The left cupboard door of a teak sideboard is opened by a grip along its top edge. The door is 495 mm wide and 18 mm thick, veneered plywood with 1 mm teak edging down both side edges, hinged on its left; take that edge as datum. A magnet 280 mm from it holds the door with 20 N. The pull should take 10 to 35 N wherever the hand takes hold. The worktop's underside is 38 mm above the door's top edge, and the worktop's front edge stands 27 mm ahead of the door's face at the closing side, rising to 39 mm further out; nothing should stick out beyond it. The raw top edge of the door has to be covered over its whole width. 400 a year are wanted.

One strip of solid teak can both cover the plywood's edge and form the grip, so I rout it from a length with the grain running along it. No handle has to be bought.

The strip is 10 mm high and stands 4 mm proud of the door. Over 235 mm it sweeps out to 27 mm, through scallops of 50 mm radius, and stays under the worktop. Its front lip hangs 5 mm below the door's top edge. Behind it is a cove of 6 mm radius, with 21 mm between lip and door for the fingers.

The grip is centred 312 mm from the hinged edge. The magnet then lets go at 18 N in the middle, and between 13 and 29 N along the grip. A shallow flute on top gives the thumb a place.

A tongue 6 mm wide and 8 deep glues into a groove in the door. It stops 2 mm short of each end, so it doesn't show.

CAD program (FreeCAD, mm):

```python
"""Door pull left.

x = 0 is the middle of the door's width, so the hinged edge is at x = -247.5;
y = 0 is the door's front face, with y running into the door; z = 0 is its top edge.
"""

from math import asin, cos, sin, sqrt
import FreeCAD as App
import Part
from FreeCAD import Vector

LEFT = -1
T = 18
DOOR_W = 495
PULL_T, PULL_NOSE, PULL_NOSE_R = 10, 4, 3
PULL_REACH, PULL_DROOP, PULL_FRONT_R, SCALLOP_R = 27, 5, 12, 50
SCALLOP_RUN = sqrt(SCALLOP_R ** 2 - (SCALLOP_R - PULL_REACH + PULL_NOSE) ** 2)
DOOR_GRIP = 235
DOOR_GRIP_X = 312  # from the hinged edge
FLUTE_R, FLUTE_Y, FLUTE_END, FLUTE_DEEP = 6, -11, 10, 2
COVE_Y = -15  # finger cove behind the grip's lip
TONGUE_W, TONGUE_H, TONGUE_END = 6, 8, 2  # it stops short of the edging


def flute(at, r, length):
    """The track of a ball cutter, along x."""
    end, d = length / 2, r / sqrt(2)
    tail, tail_top = Vector(-end - r, 0, 0), Vector(-end, r, 0)
    head_top, head = Vector(end, r, 0), Vector(end + r, 0, 0)
    profile = Part.Wire([
        Part.Arc(tail, Vector(-end - d, d, 0), tail_top).toShape(),
        Part.LineSegment(tail_top, head_top).toShape(),
        Part.Arc(head_top, Vector(end + d, d, 0), head).toShape(),
        Part.LineSegment(head, tail).toShape(),
    ])
    return Part.Face(profile).revolve(Vector(0, 0, 0), Vector(1, 0, 0), 360).translated(at)


s = LEFT
length = DOOR_W
grip = DOOR_GRIP
x = s * (DOOR_W / 2 - DOOR_GRIP_X)

# outline with a scallop at each end of the grip
scallop_x = grip / 2 + SCALLOP_RUN
half_angle = asin(SCALLOP_RUN / SCALLOP_R) / 2
mid_x = scallop_x - SCALLOP_R * sin(half_angle)
mid_y = -PULL_NOSE - SCALLOP_R + SCALLOP_R * cos(half_angle)

p1 = Vector(-length / 2, T, -PULL_DROOP)
p2 = Vector(-length / 2, -PULL_NOSE, -PULL_DROOP)
p3 = Vector(x - scallop_x, -PULL_NOSE, -PULL_DROOP)
p4 = Vector(x - grip / 2, -PULL_REACH, -PULL_DROOP)
p5 = Vector(x + grip / 2, -PULL_REACH, -PULL_DROOP)
p6 = Vector(x + scallop_x, -PULL_NOSE, -PULL_DROOP)
p7 = Vector(length / 2, -PULL_NOSE, -PULL_DROOP)
p8 = Vector(length / 2, T, -PULL_DROOP)
outline = Part.Wire([
    Part.LineSegment(p1, p2).toShape(),
    Part.LineSegment(p2, p3).toShape(),
    Part.Arc(p3, Vector(x - mid_x, mid_y, -PULL_DROOP), p4).toShape(),
    Part.LineSegment(p4, p5).toShape(),
    Part.Arc(p5, Vector(x + mid_x, mid_y, -PULL_DROOP), p6).toShape(),
    Part.LineSegment(p6, p7).toShape(),
    Part.LineSegment(p7, p8).toShape(),
    Part.LineSegment(p8, p1).toShape(),
])
part = Part.Face(outline).extrude(Vector(0, 0, PULL_DROOP + PULL_T))
part = part.makeFillet(PULL_NOSE_R, [
    e for e in part.Edges
    if e.CenterOfMass.z > PULL_T - 1 and 1 - PULL_REACH < e.CenterOfMass.y < 0
])

# rounded front
section = Part.makeBox(
    2 * length, PULL_REACH + T, PULL_DROOP + PULL_T,
    Vector(-length, -PULL_REACH, -PULL_DROOP),
)
section = section.makeFillet(PULL_FRONT_R, [
    e for e in section.Edges
    if e.CenterOfMass.z > PULL_T - 1 and e.CenterOfMass.y < 1 - PULL_REACH
])
cove = Part.makeBox(
    2 * length, 2 * (PULL_REACH + T), T,
    Vector(-length, COVE_Y - FLUTE_R, -T),
)
cove = cove.makeFillet(FLUTE_R, [e for e in cove.Edges if abs(e.CenterOfMass.x) < 1])
tongue = Part.makeBox(
    length - 2 * TONGUE_END, TONGUE_W, TONGUE_H,
    Vector(TONGUE_END - length / 2, (T - TONGUE_W) / 2, -TONGUE_H),
)

result = (
    part.common(section)
    .cut(cove)
    .cut(flute(Vector(x, FLUTE_Y, PULL_T + FLUTE_R - FLUTE_DEEP), FLUTE_R, grip - 2 * FLUTE_END))
    .fuse(tongue)
    .removeSplitter()
)
Part.show(result)
```
